Outside on the rear wall of a wheeled ball launcher hangs a 1.4 kg battery, 96 mm wide, 58 mm deep and 146 mm high. This part carries it over kerbs, and staff must change the pack without tools. The wall leans 1.3° forward as it rises. It has four M5 threads, 20 mm to each side of the middle, at 22 and 74 mm above the part's underside. Handle tubes stand to the left and right with 110 mm between them. A 25 mm hook-and-loop strap runs round the pack from below. The machine stands outdoors and may catch a shower.

A pack that lifts out upward suits an open box with a strap. The box is moulded in ABS with 3 mm walls. Its draft equals the wall's lean, so its front lies flat on the wall, and it widens from 104 to 108 mm, just inside the tubes.

The back rises to 80 mm, above the pack's centre of mass at 76 mm, so a jolt can't tip the pack out over it. Its middle is cut down to 9 mm above the underside, which lets a driver reach all four screws.

Those screw heads stand inside the box, behind the pack. Two upright ribs, 34 mm to each side, hold the pack more than 1 mm clear of them.

Two slots in the floor pass the strap under the box, so it ties pack and cradle together. Two 6 mm holes drain water.

The part in CadQuery (millimetres):

```python
"""Battery cradle. z = 0 is its underside and x = 0 its middle; y runs away from the wall, which stands at y = 181.2 level with the underside.
CRADLE_Z is the underside's height above the ground."""

import math
import cadquery as cq

CLEAR = {3: 3.4, 4: 4.5, 5: 5.5, 6: 6.6}  # ISO 273 clearance holes
WALL = 3  # mouldings
SKIRT_Z = 27
WAIST_Z = 410
SKIRT_REAR, WAIST_REAR = 183, 174
TUBE_Y = 197
BATTERY, BATTERY_Y = (96, 58, 146), 217
CRADLE_Z, CRADLE_H, CRADLE_LIP, CRADLE_RIB, CRADLE_SCREW_X, CRADLE_SCREW_Z = 103, 88, 80, 49, 20, (22, 74)
BELT_W, BELT_T = 25, 1.5  # the pack's strap
REAR_LEAN = math.degrees(math.atan(abs(WAIST_REAR - SKIRT_REAR) / (WAIST_Z - SKIRT_Z)))


def tan(angle):
    return math.tan(math.radians(angle))


def rear_y(z):
    return SKIRT_REAR - (z - SKIRT_Z) * tan(REAR_LEAN)


def drafted(width, height, radius, depth, draft):
    """A rounded block that stands on z = 0 and widens by draft as it rises."""
    grow = depth * tan(draft)
    bottom = cq.Sketch().rect(width, height).vertices().fillet(radius)
    top = cq.Sketch().rect(width + 2 * grow, height + 2 * grow).vertices().fillet(radius + grow)
    return cq.Workplane("XY").placeSketch(bottom, top.moved(cq.Location((0, 0, depth)))).loft(ruled=True)


def tray(z, width, back, height, inset=0):
    """A solid block, the outside or (with inset) the hollow of an open box that stands at height z against the shell's rear wall and reaches to y = back; its draft is that wall's lean."""
    front = rear_y(z)
    grow = inset * (tan(REAR_LEAN) - 1)
    block = drafted(width + 2 * grow, back - front + 2 * grow, 6 + grow, height - inset, REAR_LEAN)
    return block.translate((0, (front + back) / 2, inset))


CRADLE = (CRADLE_Z, BATTERY[0] + 2 * WALL + 2, BATTERY_Y + BATTERY[1] / 2 + WALL + 2, CRADLE_H)


def cradle_sides():
    """The cradle in side view: its back reaches above the pack's centre of mass."""
    front = rear_y(CRADLE_Z)
    return [(front - 60, -10), (front + 130, -10), (front + 130, CRADLE_LIP), (front + 50, CRADLE_LIP), (front + 12, CRADLE_H), (front - 60, CRADLE_H)]


cradle = tray(*CRADLE).cut(tray(*CRADLE, WALL))
cradle = cradle.intersect(cq.Workplane("YZ").polyline(cradle_sides()).close().extrude(BATTERY[0], both=True))

# two ribs keep the pack off the screw heads
wall, pack = rear_y(CRADLE_Z) + 1, BATTERY_Y - BATTERY[1] / 2 - 0.2
ribs = (
    cq.Workplane("XY", origin=(0, 0, WALL))
    .pushPoints([(x, (wall + pack) / 2) for x in (-34, 34)])
    .rect(2.4, pack - wall)
    .extrude(CRADLE_RIB, taper=0.6)
)
cradle = cradle.union(ribs)

# screw heights are measured along the leaning wall
screws = [
    (side * CRADLE_SCREW_X, SKIRT_Z + (CRADLE_Z + z - SKIRT_Z) * math.cos(math.radians(REAR_LEAN)) - CRADLE_Z)
    for z in CRADLE_SCREW_Z
    for side in (1, -1)
]
screw_holes = cq.Workplane("XZ", origin=(0, pack - 2, 0)).pushPoints(screws).circle(CLEAR[5] / 2).extrude(20)
cradle = cradle.cut(screw_holes)

# the tray's front is cut down in the middle, so that a driver reaches the screws
half = CRADLE_SCREW_X + 8
driver_notch = (
    cq.Workplane("XZ", origin=(0, TUBE_Y, 0))
    .polyline([(-half, 9), (half, 9), (half + 4, CRADLE_H), (-half - 4, CRADLE_H)])
    .close()
    .extrude(-70)
)
cradle = cradle.cut(driver_notch)

# slots for the strap
slots = (
    cq.Workplane("XY")
    .pushPoints([(0, BATTERY_Y + side * (BATTERY[1] + BELT_T - 0.3) / 2) for side in (1, -1)])
    .rect(BELT_W + 2, BELT_T + 0.9)
    .extrude(WALL)
)
# drains
drains = cq.Workplane("XY").pushPoints([(x, BATTERY_Y) for x in (-25, 25)]).circle(6 / 2).extrude(WALL)
cradle = cradle.cut(slots).cut(drains)

result = cradle
```
